This is the fixed half of a sprung phone clamp. From the middle of the phone's face, in mm (x, height; depth rearward): the sliding half meets it at height 24.1 and moves out 35. Its 14 × 1 tongue lies 4.7 deep, down to −22; its 2 mm rods, at x ±11.85, 5.6 deep, have 3.5 heads, 1 thick, and carry 3.5 springs from −36.7 to 22.1, up to 10 N each. A jaw 19 wide, with a 16.6 wide heel, reaches 19.6 from its 1.6 × 28 pin at height −32.3, 1.7 deep, folds in and opens 90 degrees. The sliding half has a like jaw on a pin at height 32.3, which folds down to 12.7 and so reaches into this half. A rear cover starts 7.5 deep, with beads at x ±8.6 and a 3.8 peg at height 19. A knuckle's 10.2 bore turns from 8.65 to 11.65 deep, retained by a ring with 1.7 holes at (±3.8, 0) and (−1.9, 3.3) and an M3 insert, 4 × 4. Roll torque is 0.17 N m; 100,000 a year, indoors.

Everything here opens to the front or the back, so one ABS moulding does it, with a single side pin for the jaw's hinge hole. The frame is 32 wide and ends at height −41.6.

In front, a stepped window 4.3 deep takes the folded jaw, and runs on up to the sliding half for the tip of the other. An opening behind the pin lets the jaw's heel swing, and the floor's edge stops it at 90 degrees. The tongue runs in a recess down to 5.8, which leaves 1.7 mm of floor in front of the cover.

The spring channels are 3.8 wide and open to the rear, so that rods and springs drop in before the cover shuts them. Each ends in a 2 mm shoulder with a 2.2 slot for the rod, and the spring pushes on that. Shallow grooves take the cover's beads.

The roll boss is 10 across and ends at 11.7, which leaves 0.05 between the knuckle and the ring. Three 1.6 mm keys on it hold the ring: 170/3.8/3 = 15 N each, or 7 MPa in shear. Their uneven spacing lets the ring on one way only.

The model, in FreeCAD:

```python
"""Clamp frame."""

import math
import FreeCAD as App
import Part
from FreeCAD import Vector

DRAFT = 1
RIB_DRAFT = 0.6
CLAMP_Y = -6.3
CLAMP_HALF_W = 16
CLAMP_HALF_L = 41.6
CLAMP_T = 8.6
CLAMP_SEAM = 24.1
CLAMP_EDGE, CLAMP_BACK_HALF, END_Z, END_T = 1.5, 14.4, 34.3, 6.3
WINDOW_HALF_W, WINDOW_HALF_L, WINDOW_STEP, WELL_HALF_W, FLOOR_Y = 11.2, 37.7, 2.6, 9.7, 4.3
PIN_Y = 1.7
PIN_Z = 32.3
PIN_SEAT = 1.585
PIN_L = 28
PIN_FLOOR = PIN_L / 2 + 0.1
HEEL_HALF = 8.3
HEEL_BACK = 2.1
TONGUE_HALF = 7
TONGUE_END = -22
TONGUE_Y = 4.7
TONGUE_T = 1
FLOOR_SEAM_Z = -4
COVER_Y = 7.5
PEG_Z = 19
PEG_D = 3.8
WELD_X, WELD_ENDS, WELD_W, WELD_T = 8.6, (-29, 22.5), 1, 0.15
ROD_X = 11.85
ROD_Y = 5.6
ROD_D = 2
ROD_HEAD_T = 1
ROD_Z = -36.7
CHANNEL_D = 3.8
CHANNEL_TOP = 22.1
FRAME_BACK_END = -39.2
KNUCKLE_Y = CLAMP_Y + CLAMP_T + 0.05
KNUCKLE_WEB, ROLL_D, ROLL_KEY_R, ROLL_KEY_D, ROLL_KEY_BEARINGS = 3, 10, 3.8, 1.6, (90, 210, 270)
ROLL_SEAT = KNUCKLE_Y + KNUCKLE_WEB + 0.05 - CLAMP_Y
FRONT = Vector(0, -1, 0)
BACK = Vector(0, 1, 0)
LEFT = Vector(-1, 0, 0)


def slope(degrees):
    return math.tan(math.radians(degrees))


def polar(radius, bearing):
    return radius * math.sin(math.radians(bearing)), -radius * math.cos(math.radians(bearing))


ROLL_KEYS = [polar(ROLL_KEY_R, a) for a in ROLL_KEY_BEARINGS]


def outline(points, y):
    """A wire at depth y through square corners (x, z) or (x, z, corner radius)."""
    corners = [Vector(p[0], y, p[1]) for p in points]
    starts, ends, arcs = [], [], []
    for i, corner in enumerate(corners):
        radius = points[i][2] if len(points[i]) == 3 else 0
        if radius:
            a = corner + (corners[i - 1] - corner).normalize() * radius
            b = corner + (corners[(i + 1) % len(corners)] - corner).normalize() * radius
            centre = a + b - corner
            middle = centre + (corner - centre).normalize() * radius
            arcs.append(Part.Arc(a, middle, b).toShape())
        else:
            a = b = corner
            arcs.append(None)
        starts.append(a)
        ends.append(b)
    edges = []
    for i, arc in enumerate(arcs):
        if arc:
            edges.append(arc)
        edges.append(Part.LineSegment(ends[i], starts[(i + 1) % len(starts)]).toShape())
    return Part.Wire(edges)


def oblong(x0, x1, z0, z1, y, radius=0):
    return outline([(x, z, radius) for x, z in ((x0, z0), (x1, z0), (x1, z1), (x0, z1))], y)


def peg(at, way, d, length, draft=0):
    """A round boss or hole, d across where it starts; it widens along its way by the draft."""
    if draft:
        return Part.makeCone(d / 2, d / 2 + length * slope(draft), length, Vector(*at), way)
    return Part.makeCylinder(d / 2, length, Vector(*at), way)


def drafted(x0, x1, z0, z1, y0, y1, draft=RIB_DRAFT, radius=0):
    """An oblong prism from depth y0 to y1, narrowing as it goes."""
    inset = abs(y1 - y0) * slope(draft)
    return Part.makeLoft([
        oblong(x0, x1, z0, z1, y0, radius),
        oblong(x0 + inset, x1 - inset, z0 + inset, z1 - inset, y1, radius - inset if radius else 0),
    ], True, True)


def clamp_well():
    """The stepped window that the jaws fold into."""
    return [
        drafted(-WINDOW_HALF_W, WINDOW_HALF_W, -WINDOW_HALF_L - 0.1, WINDOW_HALF_L + 0.1, 0, WINDOW_STEP, DRAFT, 1.2),
        drafted(-WINDOW_HALF_W - 0.4, WINDOW_HALF_W + 0.4, -WINDOW_HALF_L - 0.5, WINDOW_HALF_L + 0.5, 0, 0.5, 45, 1.6),
        drafted(-WELL_HALF_W - 0.05, WELL_HALF_W + 0.05, -WINDOW_HALF_L, WINDOW_HALF_L, WINDOW_STEP, FLOOR_Y, DRAFT, 0.5),
    ]


def pin_hole(reach=3):
    """Blind on the right; the wider mouth on the left stiffens its core pin"""
    return [
        peg((PIN_FLOOR, PIN_Y, -PIN_Z), LEFT, PIN_SEAT, 2 * PIN_FLOOR),
        peg((-PIN_FLOOR, PIN_Y + 0.35, -PIN_Z), LEFT, 2.4, reach),
    ]


def end_block():
    """The square block at the lower end, its back edges chamfered."""
    bevel = 0.8
    bevel_y = END_T - bevel * math.cos(math.radians(DRAFT))
    sections = []
    for y, extra in ((CLAMP_EDGE, 0), (bevel_y, 0), (END_T, bevel)):
        inset = (y - CLAMP_EDGE) * slope(DRAFT) + extra
        half, tip = CLAMP_HALF_W - inset, -CLAMP_HALF_L + inset
        sections.append(outline([(-half, tip, 2 - inset), (half, tip, 2 - inset), (half, 1 - END_Z), (-half, 1 - END_Z)], y))
    block = Part.makeLoft(sections, True, True)
    # The inner wall has draft but no chamfer
    side = Part.makePolygon([
        Vector(-20, CLAMP_EDGE, -END_Z),
        Vector(-20, END_T, -END_Z - (END_T - CLAMP_EDGE) * slope(DRAFT)),
        Vector(-20, END_T, -50),
        Vector(-20, CLAMP_EDGE, -50),
        Vector(-20, CLAMP_EDGE, -END_Z),
    ])
    return block.common(Part.Face(side).extrude(Vector(40, 0, 0)))


def clamp_part(back_end):
    """The clamp from its seam to its lower end, with window, heel opening and pin hole."""
    seam = CLAMP_SEAM
    lean = (CLAMP_T - CLAMP_EDGE) * slope(RIB_DRAFT)
    rim = Part.Face(oblong(-CLAMP_HALF_W, CLAMP_HALF_W, -CLAMP_HALF_L, CLAMP_HALF_L, CLAMP_EDGE, 2)).extrude(FRONT * CLAMP_EDGE)
    rim = rim.makeFillet(1.1, [e for e in rim.Edges if e.CenterOfMass.y < 0.01])
    rim = rim.cut(Part.makeBox(40, 10, 50 - seam, Vector(-20, -5, seam)))
    # The sides lean in toward the back; the end block stays square
    body = Part.makeLoft([
        oblong(-CLAMP_HALF_W, CLAMP_HALF_W, back_end, seam, CLAMP_EDGE),
        oblong(-CLAMP_BACK_HALF, CLAMP_BACK_HALF, back_end + lean, seam - lean, CLAMP_T),
    ], True, True)
    part = rim.fuse(body).fuse(end_block()).removeSplitter()
    for tool in clamp_well():
        part = part.cut(tool)
    # The jaw's heel swings through here and stops on the floor's edge
    spread = (CLAMP_T - FLOOR_Y) * slope(RIB_DRAFT)
    part = part.cut(drafted(-HEEL_HALF - 0.3, HEEL_HALF + 0.3, -WINDOW_HALF_L, -(PIN_Z - HEEL_BACK - spread), CLAMP_T, FLOOR_Y))
    for tool in pin_hole():
        part = part.cut(tool)
    return part


def tongue_recess():
    face = Part.Face(oblong(-TONGUE_HALF - 0.2, TONGUE_HALF + 0.2, TONGUE_END - 0.3, CLAMP_SEAM + 2, FLOOR_Y, 1))
    return face.extrude(BACK * (TONGUE_Y + TONGUE_T + 0.1 - FLOOR_Y))


def weld_beads():
    """The frame's flash traps, which take the melt of the cover's two energy directors"""
    return [Part.makeBox(WELD_W, WELD_T, WELD_ENDS[1] - WELD_ENDS[0], Vector(x - WELD_W / 2, COVER_Y - WELD_T, WELD_ENDS[0]))
            for x in (-WELD_X, WELD_X)]


def floor_seam(y, half):
    """The line across the window's floor."""
    return Part.makeBox(2 * half, 0.2, 0.5, Vector(-half, y, FLOOR_SEAM_Z - 0.25))


def channel(x, d, z0, z1):
    """A round-bottomed channel, open to the back."""
    left, right = Vector(x - d / 2, ROD_Y, z0), Vector(x + d / 2, ROD_Y, z0)
    back_left, back_right = Vector(x - d / 2, COVER_Y, z0), Vector(x + d / 2, COVER_Y, z0)
    profile = Part.Wire([
        Part.Arc(left, Vector(x, ROD_Y - d / 2, z0), right).toShape(),
        Part.LineSegment(right, back_right).toShape(),
        Part.LineSegment(back_right, back_left).toShape(),
        Part.LineSegment(back_left, left).toShape(),
    ])
    return Part.Face(profile).extrude(Vector(0, 0, z1 - z0))


frame = clamp_part(FRAME_BACK_END)
frame = frame.cut(Part.makeBox(40, 5, 100, Vector(-20, COVER_Y, -50)))
frame = frame.cut(tongue_recess())
for y, half in ((FLOOR_Y, WELL_HALF_W - 0.3), (TONGUE_Y + TONGUE_T + 0.1, TONGUE_HALF)):
    frame = frame.cut(floor_seam(y, half))
for bead in weld_beads():
    frame = frame.cut(bead)

# Spring channels, roll boss with its three keys, and the stop peg's hole
for x in (-ROD_X, ROD_X):
    for d, z0, z1 in ((CHANNEL_D, ROD_Z - ROD_HEAD_T - 0.1, CHANNEL_TOP), (ROD_D + 0.2, CHANNEL_TOP, CLAMP_SEAM)):
        frame = frame.cut(channel(x, d, z0, z1))
boss = peg((0, ROLL_SEAT, 0), FRONT, ROLL_D, ROLL_SEAT - COVER_Y, RIB_DRAFT)
boss = boss.makeChamfer(0.25, [e for e in boss.Edges if e.CenterOfMass.y > ROLL_SEAT - 0.01])
frame = frame.fuse(boss)
for x, z in ROLL_KEYS:
    frame = frame.fuse(peg((x, ROLL_SEAT, z), BACK, ROLL_KEY_D, 1, -3))
frame = frame.cut(peg((0, ROLL_SEAT, 0), FRONT, 4, 5.1))
frame = frame.cut(peg((0, FLOOR_Y, PEG_Z), BACK, PEG_D + 0.2, COVER_Y - FLOOR_Y))

result = frame.removeSplitter()
Part.show(result)
```
